Two of these a year protect and hold ultrasonic rangers at the front of an indoor rover.

Datum: the middle of the ranger board's front face, z forward.
- Board: 45 x 20 mm. Two cans, 16 across and 12 high, stand at x ±13; sound leaves through their middle 13 mm.
- A crystal, 11 x 4.4 and 3.4 high, stands between the cans, 7.5 above the middle.
- The board is pushed in from behind by hand and must stop at a set depth. Its plug stays free at the back.
- Sound needs at least 15° clear on every side.
- The housing is glued into a wooden pad that will be cut to its underside. Room: 60 wide, and 16 below the axis.
- Fingers and furniture mustn't touch the cans' faces.

The ranger needs two accurate bores and a stop. I print the housing in PLA with its back on the bed, so both bores stand upright and come out round without supports.

The bores are 16.35 mm, an easy push fit on the 16 mm cans, with 0.5 mm lead-ins. With 0.35 mm of play they don't hold the ranger by themselves, so each can is glued in its bore. The crystal meets the flat back and is the depth stop, so no pocket is needed. The cans then reach 8.6 mm into a block 12 mm thick, and their faces lie 3.4 mm behind its front.

The last 3 mm of each bore opens to 18.6 mm. From the edge of the sounding area that leaves 39° clear.

The recess keeps flat furniture off the cans' faces, but not fingers: a fingertip about 15 mm wide enters an open 18.6 mm mouth and touches the face 3.4 mm down. A narrower mouth doesn't help: 15° clear for the sound takes 14.8 mm at the front, and a round fingertip sinks 6 mm into that. So two bars cross each mouth, flush with the front. They leave gaps of 5.4 mm, into which the fingertip sinks only 0.5 mm. The bars are 1.2 mm wide and 2 mm deep, stay 1.4 mm clear of the cans, and print as straight bridges of about 18 mm, without supports. They stand in the sound's way and cover a fifth of the sounding area. The ranger's reach through the bars is still to be tested.

The outline is an ellipse of 52 x 28 mm. It leaves about 2 mm of wall round the mouths, covers the board except its corners, and gives the pad a smooth curve to hold.

The part in CadQuery (millimetres):

```python
"""Oval housing. The ranger is pushed in from z = 0, until its crystal meets that face.
So z = 0 here lies 3.4 ahead of the board's front face, the brief's datum."""

import cadquery as cq

LEAD_IN = 0.5
CAN_D = 16
CAN_PITCH = 26
CAN_PLAY = 0.35
OVAL_L, OVAL_H, OVAL_T, OVAL_MOUTH_D, OVAL_MOUTH_H = 52, 28, 12, 18.6, 3
BAR_W, BAR_H, BAR_PITCH = 1.2, 2, 6.6  # two bars across each mouth keep fingers out

housing = (
    cq.Workplane("XY")
    .ellipse(OVAL_L / 2, OVAL_H / 2)
    .extrude(OVAL_T)
    .faces(">Z")
    .workplane(origin=(0, 0, OVAL_T))
    .rarray(CAN_PITCH, 1, 2, 1)
    .cboreHole(CAN_D + CAN_PLAY, OVAL_MOUTH_D, OVAL_MOUTH_H)
    .faces("<Z")
    .edges("%CIRCLE")
    .chamfer(LEAD_IN)
)

bars = (  # the bars' ends run into the wall
    cq.Workplane("XY")
    .workplane(offset=OVAL_T - BAR_H)
    .rarray(CAN_PITCH, BAR_PITCH, 2, 2)
    .rect(OVAL_MOUTH_D, BAR_W)
    .extrude(BAR_H)
)

result = housing.union(bars)
```
